A planetary gearhead is bolted to a small motor through this part, 1,000 a year. Its datum is the motor's front face, which has a 13.95 mm pilot 2 mm high and two M3 threads, 6 mm deep, on a 23 mm circle. The gear housing fits over the part with a recess 34 mm in bore and 6 mm deep, and the recess floor must bear on it. Four M2.5 screws come from the front on a 29.3 mm circle, 45 degrees from the M3 threads, and end 1.5 mm from the datum. A loose plastic ring runs on the front face, so nothing may stand above it, and a 7.3 mm sun gear passes through the middle. The motor's torque is 0.07 Nm at most.

The torque is small, so the plate can be aluminium, turned and drilled. It is 6 mm thick to fill the recess. Its 33.95 mm outside centres the gear housing, and its 14 mm bore sits on the motor's pilot; both are turned together so that sun and ring share one axis.

Two counterbores, 6 mm wide and 3.2 mm deep, sink the M3 heads 0.2 mm below the face where the plastic ring lies. They leave 2.8 mm under the heads, and M3 x 8 screws reach 5.2 mm into the motor.

The four M2.5 threads go right through, so there is no blind tapping, and the screws engage 4.5 mm, or 1.8 diameters. About 1.1 mm of metal remains outside each thread.

The part in FreeCAD (millimetres):

```python
"""Adapter."""

import math

import FreeCAD as App
import Part
from FreeCAD import Vector

SLIP = 0.05
EDGE = 0.3
M3_CLEAR = 3.4
M25 = 2.5
PILOT_D = 14
ADAPTER_L, ADAPTER_PCD = 6, 23
SINK_D = 6
SINK_L = 3.2
RECESS_D = 34
TIES = 4
TIE_PCD = 29.3
TIE_TURNS = [(n + 0.5) * 360 / TIES for n in range(TIES)]


def rod(d, start, end, x=0, y=0):
    """Makes a cylinder along z, on the axis unless x and y say otherwise."""
    return Part.makeCylinder(d / 2, end - start, Vector(x, y, start))


def tie_places():
    return [
        (TIE_PCD / 2 * math.cos(math.radians(a)), TIE_PCD / 2 * math.sin(math.radians(a)))
        for a in TIE_TURNS
    ]


body = rod(RECESS_D - SLIP, 0, ADAPTER_L).cut(rod(PILOT_D, 0, ADAPTER_L))
body = body.makeChamfer(EDGE, [e for e in body.Edges if isinstance(e.Curve, Part.Circle)])

holes = []
for x in (-ADAPTER_PCD / 2, ADAPTER_PCD / 2):
    holes.append(rod(M3_CLEAR, 0, ADAPTER_L, x))
    holes.append(rod(SINK_D, ADAPTER_L - SINK_L, ADAPTER_L, x))
for x, y in tie_places():
    holes.append(rod(M25, 0, ADAPTER_L, x, y))

result = body.cut(holes).removeSplitter()
Part.show(result)
```
